A robot's head, 0.24 kg, nods on a servo that sits below it, and one plate on each side carries the head up from the servo's discs. Measure from the tilt axis, x to the rear and z up. The discs are 22 mm across, with eight M2 threads on a 16 mm circle, and the driven one has a 7.8 mm centre boss. Up in the head, a bracket between the plates, exactly as wide as the servo over its discs, takes M2.5 screws at four points of a 20 mm circle centred on (37, 59), at 30°, 120°, 210° and 300°. A webcam passes right through the head from side to side and fills x -3 to 19, z 45 to 69. The servo can deliver 2.5 N·m. Ten plates a year.

The webcam blocks the direct way up, so the plate leaves the disc to the rear, then turns upward behind the camera. Its front edge stands at x 24, 5 mm clear of the camera's back.

The disc and the bracket's side lie in one plane, so no bend is needed. A flat plate also fits both sides of the head, which makes one part of what could be a left and a right. I cut it by laser from 1.5 mm 5052.

The lower end is round, to match the disc, with eight 2.2 mm holes and an 8 mm pilot hole. At stall the driven side's screws carry 2.5 / 0.008 / 8 = 39 N each. The upper end is 27 mm wide and reaches z 73. Its four 2.7 mm holes keep about 3 mm of metal to the nearest edge.

The part in OpenSCAD (millimetres):

```openscad
// Neck plate. From the tilt horn or idler up into the head; x and y are the head's x and z.

$fn = 96;

THIN = 1.5;                             // sheet of arms and neck
HORN = 22;
HORN_CIRCLE = 16;
CLEAR_2 = 2.2;
CLEAR_2_5 = 2.7;
CENTRE_HOLE = 8;
ROSETTE = [37, 59];
ROSETTE_R = 10;
eps = 0.01;

function unit(v) = v / norm(v);

// Points of the corner p between its neighbours, rounded to radius r.
function corner(before, p, after, r, steps = 24) =
    let (
        a = unit(before - p),
        b = unit(after - p),
        half = acos(a * b) / 2,
        inward = unit(a + b),
        along = unit(b - a),
        centre = p + inward * r / sin(half)
    )
    [for (i = [0:steps])
        let (t = (90 - half) * (2 * i / steps - 1))
        centre + r * (along * sin(t) - inward * cos(t))];

// A closed outline; a corner's third number is its radius.
module outline(corners) {
    n = len(corners);
    points = [for (c = corners) [c[0], c[1]]];
    polygon([
        for (k = [0:n - 1])
            let (r = len(corners[k]) > 2 ? corners[k][2] : 0)
            each r > 0
                ? corner(points[(k + n - 1) % n], points[k], points[(k + 1) % n], r)
                : [points[k]]
    ]);
}

module ring(diameter, count, start = 0) {
    for (k = [0:count - 1])
        rotate(start + 360 * k / count)
            translate([diameter / 2, 0])
                children();
}

// The Dynamixel horn's pattern: eight screws and the pilot.
module horn_holes() {
    ring(HORN_CIRCLE, 8) circle(d = CLEAR_2);
    circle(d = CENTRE_HOLE);
}

// Bracket and cheek screws: every other hole of the rosette.
module rosette_holes() {
    translate(ROSETTE)
        ring(2 * ROSETTE_R, 4, 30) circle(d = CLEAR_2_5);
}

difference() {
    linear_extrude(THIN)
        union() {
            outline([[-6, 9.2], [24, 26, 20], [24, 73, 5], [51, 73, 6], [51, 30, 30], [27, 1, 45], [4, -10.2]]);
            circle(d = HORN);
        }
    translate([0, 0, -eps])
        linear_extrude(THIN + 2 * eps) {
            horn_holes();
            rosette_holes();
        }
}
```
